A lithium pouch cell has to stand upright against the left edges of two stacked circuit boards. Your piece holds it there and keeps it from touching anything hard.

Measure x forward from the lower board's middle and z up from its underside. The two board edges are flush with each other, at z = 0 to 0.8 and z = 2.8 to 3.6. A steel crystal can stands on the upper board, from x = −2.3 to 8.7 and up to z = 7.1, with its base less than 0.1 mm inside the plane of the edges.

The cell weighs 1.35 g and is 18 mm long, 12 mm high and 3 mm thick. It spans x = −5.2 to 12.8 and z = −3 to 9; its front 4.5 mm is a protection board. Its face may stand at most 1 mm off the board edges. The insect that carries it bumps into things. Make 20 a year.

The cell needs a hold and a cushion, and double-sided foam tape gives both in one piece. A thickness of 0.5 mm keeps the pouch off the board edges and the steel can, and uses half of the allowed 1 mm.

The height follows from what lies behind it. At 7.4 mm the tape runs from z = −0.4 to 7.0, so it crosses both board edges and covers the can's side almost to its top. Without that upper part, a knock could press the bare pouch against steel.

The length is 15 mm, centred on the cell. It covers the can from end to end, stops 1.5 mm short of each end of the cell, and grips both the pouch and its protection board.

Only the board edges carry the bond: 2 × 0.8 × 15 = 24 mm². A jolt of ten times the cell's weight is 0.13 N, or 0.006 MPa. The patch is laser-cut from sheet, with 0.5 mm corners.

The part in build123d (millimetres):

```python
"""Cell tape, drawn flat about its own middle: x is forward, y is up, and z runs from the cell's face to the board edges.

Measured from the lower board as in the brief, its middle sits at x = 3.8, z = 3.3.
"""

from build123d import *

TAPE_R = 0.5
CELL_TAPE = (15, 7.4, 0.5)


def tape(length, width, thickness):
    with BuildPart() as patch:
        with BuildSketch():
            RectangleRounded(length, width, TAPE_R)
        extrude(amount=thickness)
    return patch.part


result = tape(*CELL_TAPE)
```
